A drone's outer wing panel slides onto the centre panel and is kept there by one M8 × 25 screw from below. Design what that screw goes into. There are two per aircraft, 48 a year.

It lives inside the outer panel's aluminium box spar, which is 41.25 mm wide and 92 mm high inside, on the lower wall. That wall has a 9 mm hole on its centreline. The screw passes 8 mm of other material before it reaches your part. You fit it through the spar's open end, and nobody can reach it while the panel is on, yet the screw is undone for every road trip.

Bending goes through other faces. The screw only stops the panel from sliding off, with about 320 N along the span, plus its own tightening.

A nut that nobody can hold must not turn, even if its adhesive fails. I take 38.1 × 15.875 mm flat bar in 6061 and saw off 30 mm. In a 41.25 mm wide tube this block jams against the side walls after about 6.5°, so the screw can always be undone.

The thread runs right through the 15.9 mm thickness, nearly two diameters, which suits an aluminium thread that is used often. After 8 mm of other material the 25 mm screw has 17 mm left, so it fills the thread and shows about 1 mm.

The 38.1 × 30 mm face is bonded to the spar's lower wall over the hole. Once the screw is tight, it clamps the block as well. Sawing, one drilled hole and a tap are all the work.

The part in build123d (millimetres):

```python
"""Nut block."""

from build123d import *

NUT_BLOCK = (38.1, 15.875, 30)
CUT = Mode.SUBTRACT


def rounds(points, diameter, z0, z1, plane=Plane.XY, mode=Mode.ADD):
    with Locations(*(plane.location * Pos(x, y, (z0 + z1) / 2) for x, y in points)):
        Cylinder(diameter / 2, abs(z1 - z0), mode=mode)


def holes(points, diameter, z0, z1, plane=Plane.XY):
    rounds(points, diameter, z0, z1, plane, CUT)


UNDER = Plane.XZ  # sketch in (aft, span); its normal points down

with BuildPart() as nut:
    Box(*NUT_BLOCK)
    holes([(0, 0)], 8, -NUT_BLOCK[1], NUT_BLOCK[1], UNDER)

result = nut.part
```
